A drone's camera and its cradle, 13 g together, need to float on four soft mounts. In hover the rotors shake the frame at 128 Hz, and no more than a third of that may reach the camera.

Each mount joins a cradle ear to a peg on the frame. Datum: the ear's outer face, heights toward the frame. The ear is 1 mm thick with a 5 mm hole. The frame's face lies at 9.8 mm, and from it a peg 2.4 mm across, on the hole's axis, comes back to 6.3 mm. The ear is 7.4 mm wide, and the mount should stay within that. In flight the cradle stands on the mounts. It has to go together by hand and stay together when the craft is turned over. Service is at 0 to 40 °C; we use 400,000 a year.

To pass less than a third at 128 Hz, the camera must swing at 64 Hz or lower. On 13 g that allows 2.1 N/mm for four mounts, about 0.5 each. A solid plug of this size would be far stiffer, so I make a hollow ball, 6.8 mm across with a 0.5 mm wall, in silicone, which stays soft in the cold. I estimate 0.45 N/mm, which gives 59 Hz and passes 0.27; the stiffness is to be tested.

Ball and collar together fill the gap between ear and frame. At one end a 5 mm neck sits in the ear's hole, behind a 6.2 mm head with a tapered edge that is pushed through like a button. At the other the collar, 3 mm long and 2.3 mm inside, stretches over the 2.4 mm peg and grips it. No glue or screw is needed.

The inside is one cavity, widest in the middle and open at both ends, so the piece is compression moulded round a core and stripped off it. Only a rubber allows that.

The model, in FreeCAD:

```python
"""Damper. A hollow ball of 0.45 N/mm, on which the camera swings at 60 Hz; its neck is buttoned into the cradle's ear, and its collar is stretched over the frame's peg."""

import math
import FreeCAD as App
import Part
from FreeCAD import Vector

WALL = 1
NOSE_WALL = 1.2
Z_FLANGE = 31
Z_EARS = 20
DAMPER_D, DAMPER_WALL, DAMPER_NECK, DAMPER_HEAD, DAMPER_BALL_H, DAMPER_PEG_D = 6.8, 0.5, 5, 6.2, 5.8, 2.4


def outline(corners):
    """A polygon with rounded corners (x, z, radius), in the XZ plane."""
    corners = [(*c, 0)[:3] for c in corners]
    spots, bends = [Vector(x, 0, z) for x, z, _ in corners], []
    for k, spot in enumerate(spots):
        before, after = (spot - spots[k - 1]).normalize(), (spots[(k + 1) % len(spots)] - spot).normalize()
        turn = before.getAngle(after)
        inward = (after - before).normalize()
        radius = corners[k][2]
        reach = radius * math.tan(turn / 2)
        bends.append((spot - before * reach, spot + inward * (radius * (1 / math.cos(turn / 2) - 1)), spot + after * reach, radius))
    edges = []
    for (start, middle, end, radius), following in zip(bends, bends[1:] + bends[:1]):
        if radius:
            edges.append(Part.Arc(start, middle, end).toShape())
        edges.append(Part.LineSegment(end, following[0]).toShape())
    return Part.Face(Part.Wire(edges))


def turned(corners):
    """A profile (radius, z), revolved about z."""
    body = outline(corners).revolve(Vector(0, 0, 0), Vector(0, 0, 1), 360)
    return Part.makeSolid(body.Shells[0])


t, ball, neck, peg = DAMPER_WALL, DAMPER_D / 2, DAMPER_NECK / 2, DAMPER_PEG_D / 2 - 0.05
roof, end = WALL + DAMPER_BALL_H, Z_FLANGE - NOSE_WALL - Z_EARS
damper = turned([(neck - t, -1), (neck, -1), (DAMPER_HEAD / 2, -0.5), (DAMPER_HEAD / 2, 0), (neck, 0), (neck, WALL), (neck + 0.3, WALL), (ball, WALL + 0.8, 1.6), (ball, roof, 1.4),
                 (peg + t, roof), (peg + t, end), (peg, end), (peg, roof - t), (ball - t, roof - t, 1.4 - t), (ball - t, WALL + 1, 1.1), (neck - t, WALL + 0.3)])

result = damper
Part.show(result)
```
